We need 5,000 shields a year for the fan end of a flameproof motor, each to carry a shaft bearing, contain 15 bar and support the fan's cowl. Taking the frame's rear face as zero, the frame has an 83 mm bore with a 1 mm chamfer and four M5 threads on a 101 mm circle, 28° above and below the horizontal; inside, a 35 x 11 mm bearing lies from 6.5 to 17.5 mm deep with a 2 mm wave washer on its outer side, and the winding, 51 mm inside, ends 18 mm deep; outside, the 94 mm fan starts at 19 mm, and the cowl, 112 mm inside, has four 4.5 mm holes 8 mm out, at top, bottom and both sides. The 14 mm shaft needs a 24 x 7 mm seal, and flame joints must be at least 12.5 mm long with gaps of 0.2 mm at most.

Length along the shaft is the tight dimension. From the washer's seat, 4.5 mm inside the frame, come 1 mm of relief, 13 mm of flame path and 7 mm of seal, so the nose ends 16.5 mm out and clears the fan by 2.5 mm.

The shield is sand-cast iron, turned on both sides. Pressure on the 83 mm register makes 1.5 MPa x 5,410 mm² = 8.1 kN, or 2.0 kN for each of four screws.

The spigot is 15 mm long with 0.05 mm play; the two chamfers leave 13.5 mm of joint. Round the shaft the bore is 14.12 to 14.15 mm, and the shaft's designer is asked to have the shaft ground to 13.96 to 14.00 mm there; the gap is then 0.12 to 0.19 mm. A 14.2 mm bore would be right at the 0.2 mm limit, which leaves nothing for tolerance: a bore slightly over size or a shaft slightly under breaks it. The bore is turned in one clamping with the bearing's seat, to keep the shaft central in it. The model below has the bore at its middle size, 14.135 mm.

The bearing's bore is 14 mm deep for 13 mm of bearing and washer. The outer ring can slide in it against the washer as the shaft warms and grows.

Four pads are turned to 111.8 mm to centre the cowl. Their M4 holes are blind and stay outside the pressure space.

CAD program (build123d, mm):

```python
"""Rear shield."""

from functools import cache
from math import cos, radians, sin, tan
from build123d import *

DIE_DRAFT = 2
SAND_STOCK = 2
SAND_DRAFT = 1.5
SPIGOT_PLAY = 0.05
LEAD_IN = 0.5
PITCH = {4: 0.7, 5: 0.8, 6: 1, 14: 1, 20: 1.5}
CLEAR = {4: 4.5, 5: 5.5, 8: 9}
MOTOR_BEARING = (15, 35, 11)
MOTOR_SEAL = (14, 24, 7)
BODY_R = 48
FIN_R = 57
LUG_ANGLE = 28
LUG_WIDE = 11
REAR_LUG_R = 50.5
FLAME_LONG, FLAME_GAP, SHIELD_SPIGOT, SHIELD_IN_R, SHIELD_HUB_R, SHIELD_RELIEF = 13, 0.135, 15, 37.5, 21.5, (28, 1)  # IEC 60079-1 asks for 12.5; the gap is for the middle of a 14.12 to 14.15 bore
REAR_REGISTER = 83
REAR_THICK, REAR_MOUTH, REAR_NOSE_R, PAD_HIGH, WAVE = 6, 16.5, 17, 13, (28.5, 34.5, 2)
REAR_SEAT = REAR_MOUTH - MOTOR_SEAL[2] - FLAME_LONG - SHIELD_RELIEF[1]
COWL_R = 56
COWL_SCREW_Z = 8
COWL_TAP = (4, 8.5, 10)


def polar(r, angle):
    return r * cos(radians(angle)), r * sin(radians(angle))


def lean(length, draft=DIE_DRAFT):
    return length * tan(radians(draft))


def mirrored(angle):
    return angle, 180 - angle, 180 + angle, -angle


LUG_ANGLES = mirrored(LUG_ANGLE)


def outline(points):
    """A face through points (u, v), or (u, v, radius) for a rounded corner."""
    with BuildSketch() as sketch:
        with BuildLine():
            Polyline([p[:2] for p in points], close=True)
        make_face()
        for u, v, radius in (p for p in points if len(p) == 3):
            fillet(sketch.vertices().sort_by_distance((u, v, 0))[0], radius)
    return sketch.sketch


def turned(points):
    """An outline (r, z) revolved about z."""
    section = outline(points)
    with BuildPart() as body:
        with BuildSketch(Plane.XZ):
            add(section)
        revolve(axis=Axis.Z)
    return body.part


def round_bar(points):
    """All that lies between a contour (r, z) and the axis."""
    return turned([(0, points[0][1]), *points, (0, points[-1][1])])


def ring(bore, outside, high, z=0):
    return turned([(bore / 2, z), (outside / 2, z), (outside / 2, z + high), (bore / 2, z + high)])


def blind(d, deep):
    """A drilled hole below z = 0, with its point."""
    return turned([(0, 0), (d / 2, 0), (d / 2, -deep), (0, -deep - lean(d / 2, 20))])


def tapped(d, thread, deep):
    return blind(d - PITCH[d], deep) + ring(0, d, -thread)


def cut(tool, places, plane=Plane.XY):
    add([plane * Pos(*place) * tool for place in places], mode=Mode.SUBTRACT)


def lugs(r, grow=0):
    """Four round-ended lugs for screws at a radius."""
    with BuildSketch() as sketch:
        for angle in LUG_ANGLES[:2]:
            SlotCenterToCenter(2 * r, LUG_WIDE + 2 * grow, rotation=angle)
    return sketch.sketch


def shield_bore(seat, long):
    """From the inside outward: bearing seat, relief for the inner ring and flame path."""
    bearing, flame, floor = MOTOR_BEARING[1] / 2, (MOTOR_SEAL[0] + FLAME_GAP) / 2, seat + SHIELD_RELIEF[1]
    return [(bearing + LEAD_IN, seat - long), (bearing, seat - long + LEAD_IN), (bearing, seat), (SHIELD_RELIEF[0] / 2, seat), (SHIELD_RELIEF[0] / 2, floor),
            (flame, floor), (flame, floor + FLAME_LONG + 1)]


def seal_bore(mouth):
    r = MOTOR_SEAL[1] / 2
    return [(r + LEAD_IN, mouth), (r, mouth - LEAD_IN), (r, mouth - MOTOR_SEAL[2]), (MOTOR_SEAL[0] / 2 - 0.5, mouth - MOTOR_SEAL[2])]


def shield_spigot(joint, register):
    r = (register - SPIGOT_PLAY) / 2
    return [(r - LEAD_IN, joint - SHIELD_SPIGOT), (r, joint - SHIELD_SPIGOT + LEAD_IN), (r, joint), (FIN_R + 4, joint)]


def machine_shield(joint, register, bore, mouth):
    for profile in (bore, seal_bore(mouth)):
        add(round_bar(profile), mode=Mode.SUBTRACT)
    add(turned([*shield_spigot(joint, register), (FIN_R + 4, joint - SHIELD_SPIGOT)]), mode=Mode.SUBTRACT)


REAR_BORE = shield_bore(REAR_SEAT, MOTOR_BEARING[2] + WAVE[2] + 1)


def shield_inside(joint, register, bore, floor):
    """A shield's inner side as cast, from the axis to the joint face."""
    hub, seat, end, rough = bore[0][1], bore[2][1] - SAND_STOCK, joint - SHIELD_SPIGOT, MOTOR_BEARING[1] / 2 - SAND_STOCK
    return [(0, seat), (rough - 0.5, seat, 2), (rough, hub), (SHIELD_HUB_R, hub, 1.5), (SHIELD_HUB_R + 1, floor, 3), (SHIELD_IN_R - 1, floor, 3), (SHIELD_IN_R, end),
            (register / 2 + SAND_STOCK - 0.5, end), (register / 2 + SAND_STOCK, joint - SAND_STOCK, 2)]


PAD_R = COWL_R - 0.1
COWL_SCREWS = [Rot(0, 0, angle) * Pos(0, 0, COWL_SCREW_Z) * Rot(0, 90, 0) for angle in range(0, 360, 90)]


@cache
def rear_shield_casting():
    top = REAR_MOUTH + SAND_STOCK
    with BuildPart() as shield:
        extrude(Plane.XY.offset(-SAND_STOCK) * lugs(REAR_LUG_R - 0.5), REAR_THICK + SAND_STOCK + 1, taper=SAND_DRAFT)
        Hole(BODY_R - 5)
        with BuildSketch(Plane.XY.offset(-SAND_STOCK)), PolarLocations(PAD_R + SAND_STOCK, 4):
            RectangleRounded(15, LUG_WIDE, 2, align=(Align.MAX, Align.CENTER))
        extrude(amount=PAD_HIGH + SAND_STOCK, taper=SAND_DRAFT)
        add(turned([*shield_inside(0, REAR_REGISTER, REAR_BORE, -SAND_STOCK), (BODY_R, -SAND_STOCK), (BODY_R - 0.3, REAR_THICK + 1, 2), (REAR_NOSE_R + 0.5, REAR_THICK + 1, 3), (REAR_NOSE_R, top), (0, top)]))
    return shield.part


casting, hole = rear_shield_casting(), tapped(*COWL_TAP)
with BuildPart() as shield:
    add(casting)
    split(bisect_by=Plane.XY.offset(REAR_MOUTH), keep=Keep.BOTTOM)
    Cylinder(PAD_R, 4 * REAR_MOUTH, rotation=(0, 0, 60), mode=Mode.INTERSECT)
    machine_shield(0, REAR_REGISTER, REAR_BORE, REAR_MOUTH)
    cut(ring(0, CLEAR[5], REAR_THICK) + ring(0, 12, 2, REAR_THICK), [polar(REAR_LUG_R, angle) for angle in LUG_ANGLES])
    add([place * Pos(0, 0, PAD_R) * hole for place in COWL_SCREWS], mode=Mode.SUBTRACT)

result = shield.part
```
